On a slab lifter, each suction pad hangs from a square cage that slides along a beam. This part closes the top of an inner pad's cage, and carries a lock and a hose tee.

- Positions count from the cage's middle, along the beam toward its end.
- Cage: square tube, 70 mm outside with a 5 mm wall. The beam bears up against the strips over its windows with up to 2650 N, and the part should stiffen them.
- In the middle: a spring lock with an M18 x 1 thread, which drops a pin into the beam.
- Hose tee: its foot, 4 mm thick, covers 40 to 74 mm along the beam and 50 mm across. It has two holes for M5 at 67 mm, 18 mm either side of the middle line.
- Tee and valve weigh about 0.15 kg, and their hoses drag when the pad is moved.
- Splashed with water and slurry.
- We need 300 a year.

One flat plate can be both lid and bracket. It is laser-cut from 6 mm S355 and welded round the cage's rim, where it stiffens the strips that rest on the beam.

Over the cage it is 66 mm wide, 4 mm less than the tube. That leaves a 2 mm step on each side for the weld, which then does not stand out beyond the cage. On the side toward the beam's end the plate runs on to 75 mm, so the whole foot of the tee rests on it. On the other side it stops at 33 mm, as there is nothing to carry.

The thickness gives the lock four and a half turns of its M18 x 1 thread, below the relief at its root, and the tee's two M5 screws 6 mm of thread each, so neither needs a nut. The threads are cut after welding, when heat can no longer distort them, and are masked when the carrier is powder-coated.

The part in OpenSCAD (millimetres):

```openscad
// Inner cap. Its overhang carries the hose tee.

$fn = 96;

CARRIER_T = 6;
CAGE_W = 70;
CAGE_R = 8;
CAP_W = 66;
PLUNGER_M = 18;
TEE_X = 50;
TEE_FOOT_XS = [-10, 24];
TEE_SCREWS = [[17, -18], [17, 18]];
M5 = [5, 0.8];
eps = 0.01;

// It reaches so far toward -x, the beam's end.
module cap_plate(reach) {
    r = CAGE_R - (CAGE_W - CAP_W) / 2;
    linear_extrude(CARRIER_T)
        difference() {
            offset(r) offset(delta = -r)
                translate([-reach, -CAP_W / 2])
                    square([CAP_W / 2 + reach, CAP_W]);
            circle(d = PLUNGER_M);  // M18 x 1
        }
}

difference() {
    cap_plate(TEE_X + TEE_FOOT_XS[1] + 1);
    for (p = TEE_SCREWS)
        translate([-TEE_X - p[0], p[1], -eps])
            cylinder(d = M5[0], h = CARRIER_T + 2 * eps);
}
```
